Just behind the hinge of our robot a swivel caster hangs from two posts. Your piece joins caster and posts.

Take the top of the caster's plate as zero, with the swivel axis in the middle. The plate is 64 x 64 mm with four 5.5 mm holes on a 48 mm square. The posts are 20 mm square slotted aluminium, centred 40 mm to the left and right, with M5 slots in every side. They hang from rails 94 mm above zero and can be sawn to whatever length you need.

Allow for 150 N upward through the caster, which covers its share of a 35 kg robot. Also allow for a bump of 150 N sideways at the floor, 132 mm below zero, should all of it reach this wheel. The caster must be replaceable. Two a year, for dry indoor floors.

The bump is the larger case: 150 × 132 = 19.8 N m, or 248 N up and down on posts 80 mm apart. The weight adds 75 N on each post. From post to caster screw is 16 mm, so the plate bends with 323 × 0.016 = 5.2 N m. At 64 mm wide, less two 5.5 mm holes, and 7 mm thick it sees about 12 MPa, which solid PETG takes. At two a year, printing beats milling this shape from a block.

The posts stand on the plate inside two sockets, so the weight goes straight into their ends and no screw carries it. The sockets are 36 mm deep with walls of about 5 mm, and hold the posts upright against the bump. Their 0.3 mm of play along the robot is all at the back. One M5 screw through the front wall pulls the post tight against that wall. The bump also pulls one post up out of its socket, with 248 − 75 = 173 N, and only this screw's grip holds it. At 1.5 N m an M5 screw clamps with about 1500 N, which at a friction of 0.2 on both wall and nut grips with 600 N. PETG creeps under the screw's head, so tighten it again after the first weeks.

The plate is 120 mm long. The caster's four screws drop in from above, beside the sockets, so it comes off without disturbing the posts. The piece is printed on its plate.

The part in FreeCAD (millimetres):

```python
"""Caster carrier."""

import FreeCAD as App
import Part
from FreeCAD import Vector

RAIL = 20
RAIL_Y = 40
CLEAR = {3: 3.4, 4: 4.5, 5: 5.5}
PLAY = 0.3  # round what sits in a printed pocket
PLATE_T = 5  # the sockets' walls; the front one takes an M5 x 10 screw
CARRIER = (64, 120)
CARRIER_T = 7
SOCKET_H = 36
SOCKET_SCREW_Z = 20
CASTER_PITCH = 48


def grid(pitch, x=0, y=0):
    return [(x + i * pitch[0] / 2, y + j * pitch[1] / 2) for i in (-1, 1) for j in (-1, 1)]


def about(width, middle=0):
    return middle - width / 2, middle + width / 2


SIDES = (-1, 1)
ALONG_X = Vector(1, 0, 0)


def slab(xs, ys, zs, r=0):
    """A rectangle with corner radius r, extruded between two heights."""
    box = Part.makeBox(xs[1] - xs[0], ys[1] - ys[0], zs[1] - zs[0], Vector(xs[0], ys[0], zs[0]))
    if r:
        upright = [e for e in box.Edges if abs(e.Vertexes[0].Z - e.Vertexes[1].Z) > 1e-6]
        box = box.makeFillet(r, upright)
    return box


top = CARRIER_T + SOCKET_H
carrier = slab(about(CARRIER[0]), about(CARRIER[1]), (0, CARRIER_T), 1)
for s in SIDES:
    socket = slab(about(RAIL + 2 * PLATE_T), about(RAIL + 2 * PLATE_T, s * RAIL_Y), (0, top), 1)
    pocket = slab((-RAIL / 2 - PLAY, RAIL / 2), about(RAIL + 2 * PLAY, s * RAIL_Y), (CARRIER_T, top))
    screw = Part.makeCylinder(CLEAR[5] / 2, RAIL, Vector(0, s * RAIL_Y, CARRIER_T + SOCKET_SCREW_Z), ALONG_X)
    carrier = carrier.fuse(socket).removeSplitter().cut(pocket).cut(screw)
for x, y in grid((CASTER_PITCH, CASTER_PITCH)):
    carrier = carrier.cut(Part.makeCylinder(CLEAR[5] / 2, CARRIER_T, Vector(x, y, 0)))

result = carrier.removeSplitter()
Part.show(result)
```
